When our gate valve shuts, a stop screw on its lever lands on the inside of the case's narrow side wall. With 5.5 bar still on, it presses outward with 1,340 N (50,200 N·mm on the lever, over a 37.5 mm arm), and it does so 100,000 times between services. The wall is 3 mm of 304 stainless and spans 27 mm between two broad plates. Design a piece that backs it from outside.

The screw's 8.5 mm head lands at the middle of the case's thickness, 156.5 mm from the port's centre. The case is 33 mm thick there, and its long edges are rounded 2 mm. You may stand out up to 18 mm from the wall, level with the body flange. The case is brazed in a vacuum furnace and later baked at 150 °C. We build 400 valves a year, with one stop each.

A strip of the wall 18.5 mm wide, fixed at both plates, carries a moment of 1,340 × 27 / 8 = 4,520 N·mm. At 3 mm thick that gives 163 MPa, repeated at every closing. A 2 mm pad brazed on makes the section 5 mm thick, and the stress falls to 4,520 × 6 / (18.5 × 5²) = 59 MPa.

The pad is a U, laser-cut from 2 mm 304 sheet and bent twice. It has the case's own material, so both grow alike in the furnace and in bake-out. Its legs reach 18 mm over the two broad plates. There the braze takes the push in shear, where a flat patch would only stiffen the wall.

The inside is 33 mm wide, to fit the case. The inside bends are 2 mm, which follows the case's rounded edges and is one sheet thickness, so the sheet bends without cracking.

The model, in CadQuery:

```python
"""Edge pad. Backs the wall where the stop screw lands.

The outside of its back lies on y = 0 and the legs point to +y.
z = 0 is the middle of its width, 156.5 mm from the port's centre.
"""

import cadquery as cq

CASE_T = 33
CASE_EDGE_R = 2
PAD_W = 18.5
PAD_LEG = 18
PAD_T = 2
width = CASE_T + 2 * PAD_T
leg = PAD_LEG + PAD_T
t = PAD_T
radius = CASE_EDGE_R + PAD_T
length = PAD_W

channel = (
    cq.Workplane("XY")
    .box(width, leg, length, centered=(True, False, True))
    .edges("|Z and <Y")
    .fillet(radius)
)
cavity = (
    cq.Workplane("XY")
    .box(width - 2 * t, leg, length, centered=(True, False, True))
    .edges("|Z and <Y")
    .fillet(radius - t)
    .translate((0, t, 0))
)

result = channel.cut(cavity)
```
